Two parallel side members of a shuttle's chassis have to be tied together at six stations, which makes 120 ties a year. Their facing sides are flat, upright, 100 mm high and 160 mm apart, in weldable aluminium. The floor lies on their top edges. At each end station a plastic undertray lies against the underside, from the end of the chassis to the middle of the tie's 50 mm width. Outside the four middle stations an arm reaches out to the door sill, 665 mm from the chassis centreline. When a rider of 1,100 N steps on that sill, the arm's bending passes through the side member into the tie: 1,100 N × 585 mm, or 0.64 kN m, if one station takes it alone. Spray and washing water reach the part.

The tie passes on bending in the upright plane, so it uses the full 100 mm of the faces it meets. A 50 × 100 × 4 box in 6061-T6 has a modulus of 28,800 mm³; 0.64 kN m then gives 22 MPa, far below the 115 or so that the metal bears beside a weld. The closed section also resists twisting between the two side members.

It is a plain length of 160 mm, sawn square at both ends and welded all round. The beads across the top are dressed flush, so that the floor lies flat; at the two end stations those across the underside are dressed too, for the undertray. The two upright welds at an end can carry the 0.64 kN m alone: with a throat of 3 mm their modulus is 10,000 mm³, which gives 64 MPa. Sawn stock suits a piece with no shape of its own. Welding shuts both ends of the box, so a 6 mm hole in the underside lets hot air out during welding and drains water later. It sits halfway along the tie, but 12 mm from the middle of the width toward one long side. In the middle of the width, the undertray would cover half of it at the two end stations, where dirt could then block the drain. The end ties are welded in with the hole's side toward the middle of the chassis, and the hole clears the tray by 9 mm; the other four fit either way round. There are no other holes.

The part in build123d (millimetres):

```python
"""Cross member."""

from collections import namedtuple
from build123d import *

RAIL = (50, 100, 4, 1)  # box sections: wide, high, wall, corner
RAIL_X = 155
CROSS_HALF = RAIL_X - 1.5 * RAIL[0]
VENT_Y = 12  # from the middle of the width; at the end stations this side faces the middle of the chassis, clear of the undertray
Z = Vector(0, 0, 1)


def outline(corners):
    """A face through corners (a, b) or (a, b, radius)."""
    with BuildSketch() as sketch:
        with BuildLine():
            Polyline([c[:2] for c in corners], close=True)
        make_face()
        for a, b, radius in (c for c in corners if len(c) > 2):
            fillet(sketch.vertices().sort_by_distance((a, b, 0))[0], radius)
    face = sketch.face()
    return face if face.normal_at().Z > 0 else -face


def rod(d, start, end):
    run = Vector(end) - Vector(start)
    return Solid.make_cylinder(d / 2, run.length, Plane(start, z_dir=run))


Bore = namedtuple("Bore", "d mouth along depth kind fine", defaults=["", None])
PITCH = {3: 0.5, 4: 0.7, 5: 0.8, 6: 1, 8: 1.25, 10: 1.5, 12: 1.75, 14: 2}


def drilled(bores):
    """What the bores take away."""
    cuts = [rod(b.d, b.mouth, b.mouth + b.along * b.depth) for b in bores]
    return cuts + [rod(b.d - PITCH[b.d], b.mouth, b.mouth + b.along * (b.depth + 2 * PITCH[b.d])) for b in bores if b.kind == "blind"]


def oblong(x0, x1, y0, y1, radius=0):
    return outline([(x, y, radius)[:3 if radius else 2] for x, y in ((x0, y0), (x1, y0), (x1, y1), (x0, y1))])


def box_section(section):
    wide, high, wall, corner = section
    with BuildSketch() as sketch:
        RectangleRounded(wide, high, corner)
        add(oblong(wall - wide / 2, wide / 2 - wall, wall - high / 2, high / 2 - wall, max(corner - wall, 0)), mode=Mode.SUBTRACT)
    return sketch.face()


def vent(section):
    return [Bore(6, Vector(0, VENT_Y, -section[1] / 2), Z, section[2] + 1)]


section = RAIL
length = 2 * CROSS_HALF
bores = vent(RAIL)

with BuildPart() as bar:
    extrude(Plane.YZ * box_section(section), length / 2, both=True)
    add(drilled(bores), mode=Mode.SUBTRACT)

result = bar.part
```
